A gear motor beside a sloping conveyor sits under a sheet cover. Top, outer wall and floor exist as one sleeve. This part closes its outer end and the side toward the conveyor. 40 a year.

Datum: the conveyor shaft's axis; lengths run along the slope, outward positive.

- The sleeve is 302 mm wide, from 86 mm below to 268 mm above the axis, and from −135 to about +495 mm at mid-height. Its outer end is cut to suit this part, and can reach +520 mm.
- The cover slides on from the outer end, past a round bearing housing of 90 mm on the shaft. The shaft can be set ±25 mm.
- The bearing sits on an arm between conveyor and cover, a channel from 95 mm below to 93 mm above the axis. Its flanges end 3 mm from the cover's side wall. Its outer end is open, and so is the 50 mm slot by which the shaft goes in.
- The motor's axis is 75 mm above the shaft; its fan end is at +370 mm. It gives off up to 250 W.
- The slope is 12.5°, so an end wall square to it looks upward by that angle.
- Hosed daily from above and the side.

Air must get in and hose water must not. I make end and side as one angle of 1.5 mm 304, so the corner between them is a fold and not a seam. A punch press with a standard louvre tool forms the vents, so the part needs no die of its own.

Nine louvres, 100 mm long and 8 mm high, open downward. They are centred within about 6 mm of the motor's axis height, opposite the fan. Together they open about 9 × 590 = 5,300 mm². The motor's temperature under the cover is to be tested.

The end wall leans outward by 6° at the top, which cuts its upward tilt from 12.5° to 6.5°, so less water lies against the hoods.

The side wall has an open fork, 96 mm high and 208 mm deep. The cover slides past the bearing with 3 mm all round, even with the shaft set fully outward.

A bare fork would stay open round the housing, by about 19,000 − 6,400 = 12,600 mm². The arm screens it only in part, so hose water would get in. I close the fork with 2 mm EPDM sheet, 136 × 228 mm, glued to the side wall's outer face with a lap of 20 mm above, below and at the fork's outer end. It lies between the arm's flanges. It is cut out to fit the housing where the shaft is set, and slit from there to the inner end, so that the cover still slides on. Each new setting of the shaft needs a new sheet, as a cut-out 25 mm off leaves about 2,200 mm² open. The model below shows the steel alone, without this sheet.

The fan's air can't leave by the closed fork, so ten more of these louvres in the side wall let it out, through about 10 × 590 = 5,900 mm². They stand in two columns of five inward of the fan, from −15 to +205 mm. Their lowest edge is 125 mm above the axis, which clears the arm and the tab that screws the cover to it. They run along the slope while the fold leans, so the press turns its louvre tool by 6° for them.

CAD program (OpenSCAD, mm):

```openscad
// Drive cover face.
// y runs along the slope, inward positive; z is square to the slope, upward.
// The shaft's axis lies at y = HEAD_U, z = SHAFT_H; the conveyor is toward +x.

$fn = 96;
eps = 0.01;

SKIN = 1.5;  // sheet thickness
HEAD_U = -315;
SHAFT_H = 132;
UCF207_HUB_D = 90;
SEAT_X = [-650, -322];
SEAT_SLOT = 50;

DRIVE_COVER_X = [SEAT_X[0] - SKIN, -349];
DRIVE_COVER_U = [-810, -180];
DRIVE_COVER_H = [46, 400];
DRIVE_COVER_LEAN = 6;
DRIVE_COVER_KNEE = 6;

LOUVRE_LONG = 100;
LOUVRE_WIDE = 18;
LOUVRE_HIGH = 8;
LOUVRE_PITCH = 27;
LOUVRE_COUNT = 9;  // in the end
SIDE_LOUVRE_COUNT = 5;  // in each of two columns, which let the fan's air out
SIDE_LOUVRE_SPACING = 120;  // between the middles of the columns
SIDE_LOUVRES = [HEAD_U - 95, SHAFT_H + 188];  // their common middle, above the arm and the cover's tab

// The hood of a punched louvre on z = 0, open toward -y.
// Its slopes run on below z = 0 by root, and past the open side by mouth.
module louvre(root = eps, mouth = 0) {
    slope = LOUVRE_HIGH / LOUVRE_WIDE;
    intersection() {
        rotate([90, 0, 90])
            linear_extrude(2 * LOUVRE_LONG, center = true)
                polygon([
                    [-LOUVRE_WIDE / 2 - mouth, -root],
                    [LOUVRE_WIDE / 2 + root / slope, -root],
                    [-LOUVRE_WIDE / 2 - mouth, LOUVRE_HIGH + mouth * slope]
                ]);
        rotate([90, 0, 0])
            linear_extrude(2 * LOUVRE_WIDE, center = true)
                polygon([
                    [-LOUVRE_LONG / 2 - root, -root],
                    [LOUVRE_LONG / 2 + root, -root],
                    [LOUVRE_LONG / 2 - 2 * LOUVRE_HIGH, 2 * LOUVRE_HIGH],
                    [-LOUVRE_LONG / 2 + 2 * LOUVRE_HIGH, 2 * LOUVRE_HIGH]
                ]);
    }
}

// Places children in the frame of the leaning end.
module drive_cover_end() {
    translate([0, DRIVE_COVER_U[0], (DRIVE_COVER_H[0] + DRIVE_COVER_H[1]) / 2])
        rotate([DRIVE_COVER_LEAN, 0, 0])
            children();
}

// Places children at each louvre of end and side, with z out of the sheet's face.
module drive_vents() {
    drive_cover_end()
        translate([(DRIVE_COVER_X[0] + DRIVE_COVER_X[1]) / 2, -DRIVE_COVER_KNEE, -10])
            rotate([90, 0, 0])
                for (k = [0 : LOUVRE_COUNT - 1])
                    translate([0, (k - (LOUVRE_COUNT - 1) / 2) * LOUVRE_PITCH, 0])
                        children();

    translate([DRIVE_COVER_X[1], SIDE_LOUVRES[0], SIDE_LOUVRES[1]])
        rotate([90, 0, 90])
            for (column = [-1, 1], k = [0 : SIDE_LOUVRE_COUNT - 1])
                translate([column * SIDE_LOUVRE_SPACING / 2, (k - (SIDE_LOUVRE_COUNT - 1) / 2) * LOUVRE_PITCH, 0])
                    children();
}

// The section of the folded end, with its short flange along the inner wall.
module folded_end() {
    x0 = DRIVE_COVER_X[0];
    x1 = DRIVE_COVER_X[1];
    bend = 2 * SKIN;
    centre = [x1 - bend, -DRIVE_COVER_KNEE + bend];
    step = 360 / $fn;
    polygon(concat(
        [[x0, -DRIVE_COVER_KNEE]],
        [for (a = [-90 : step : 0]) centre + bend * [cos(a), sin(a)]],
        [[x1, 0], [x1 - SKIN, 0]],
        [for (a = [0 : step : 90]) centre + (bend - SKIN) * [cos(a), -sin(a)]],
        [[x0, -DRIVE_COVER_KNEE + SKIN]]
    ));
}

// The end and the inner wall, which is forked round the shaft's bearing.
// A slit EPDM sheet, glued on outside, closes the fork.
module drive_cover_angle() {
    x1 = DRIVE_COVER_X[1];
    u0 = DRIVE_COVER_U[0];
    u1 = DRIVE_COVER_U[1];
    h0 = DRIVE_COVER_H[0];
    h1 = DRIVE_COVER_H[1];
    rake = (h1 - h0) / 2 * tan(DRIVE_COVER_LEAN);
    reach = u1 - HEAD_U + SEAT_SLOT / 2;

    drive_cover_end()
        linear_extrude((h1 - h0) / cos(DRIVE_COVER_LEAN), center = true)
            folded_end();

    // the wall laps into the end's flange by eps
    translate([x1 - SKIN, 0, 0])
        rotate([90, 0, 90])
            linear_extrude(SKIN)
                difference() {
                    polygon([
                        [u0 + rake - eps, h0],
                        [u1, h0],
                        [u1, h1],
                        [u0 - rake - eps, h1]
                    ]);
                    hull()
                        for (side = [-1, 1])
                            translate([u1 + side * reach, SHAFT_H])
                                circle(d = UCF207_HUB_D + 6);
                }
}

difference() {
    union() {
        drive_cover_angle();
        drive_vents() louvre();
    }
    drive_vents()
        translate([0, 0, -SKIN])
            louvre(mouth = eps);
}
```
